The tilting cradle of a camera gimbal is driven at one cheek and needs a free-running support at the other. Taking the outer face of that 3 mm cheek as datum, a 10 × 19 × 5 ball bearing lies from 2 to 7 mm out, pressed into the gimbal's arm. The cheek has a 3.2 mm hole on the axis, and an M3 × 10 screw can be put in from the camera's side. This part links cheek and bearing and keeps them 2 mm apart. It carries half of 0.8 kg, about 12 N in a 3 g jolt. We need 1,000 a year, as light as is sensible.

A stub axle does it. Its 10 mm journal takes the bearing's inner ring and reaches 0.5 mm past it, with a 0.4 mm chamfer to start the press fit.

A collar 2 mm thick sets the gap between cheek and bearing. It is 12.4 mm across, which is enough to seat on the inner ring and small enough to stay clear of the shield and the outer ring. The same collar gives the cheek a broad face to be clamped against, so the axle stands square.

An M3 thread runs through its whole 7.5 mm. The screw passes the 3 mm cheek and fills 7 mm of it. That leaves a wall of 3.5 mm round the thread, far more than 12 N needs, so steel would only add weight. I turn it from 7075-T6 bar and leave it plain, so that no coating changes the bearing's fit.

CAD program (build123d, mm):

```python
"""Idler pin."""

from build123d import *

B6800 = (10, 19, 5)
FAR_ARM = (88, 14)
CRADLE_FAR = 86


def outline(points, r=0, plane=Plane.XY):
    """A polygon with corners of radius r."""
    with BuildSketch(plane) as sketch:
        Polygon(*points, align=None)
        if r:
            fillet(sketch.vertices(), r)
    return sketch.sketch


def turned(profile):
    """A solid of revolution about Z from (radius, height) points."""
    with BuildPart() as part:
        revolve(outline(profile, plane=Plane.XZ), Axis.Z)
    return part.part


r, gap = B6800[0] / 2, FAR_ARM[0] - CRADLE_FAR

result = turned([(1.5, 0), (r + 1.2, 0), (r + 1.2, gap), (r, gap), (r, gap + 5.1), (r - 0.4, gap + 5.5), (1.5, gap + 5.5)])
```
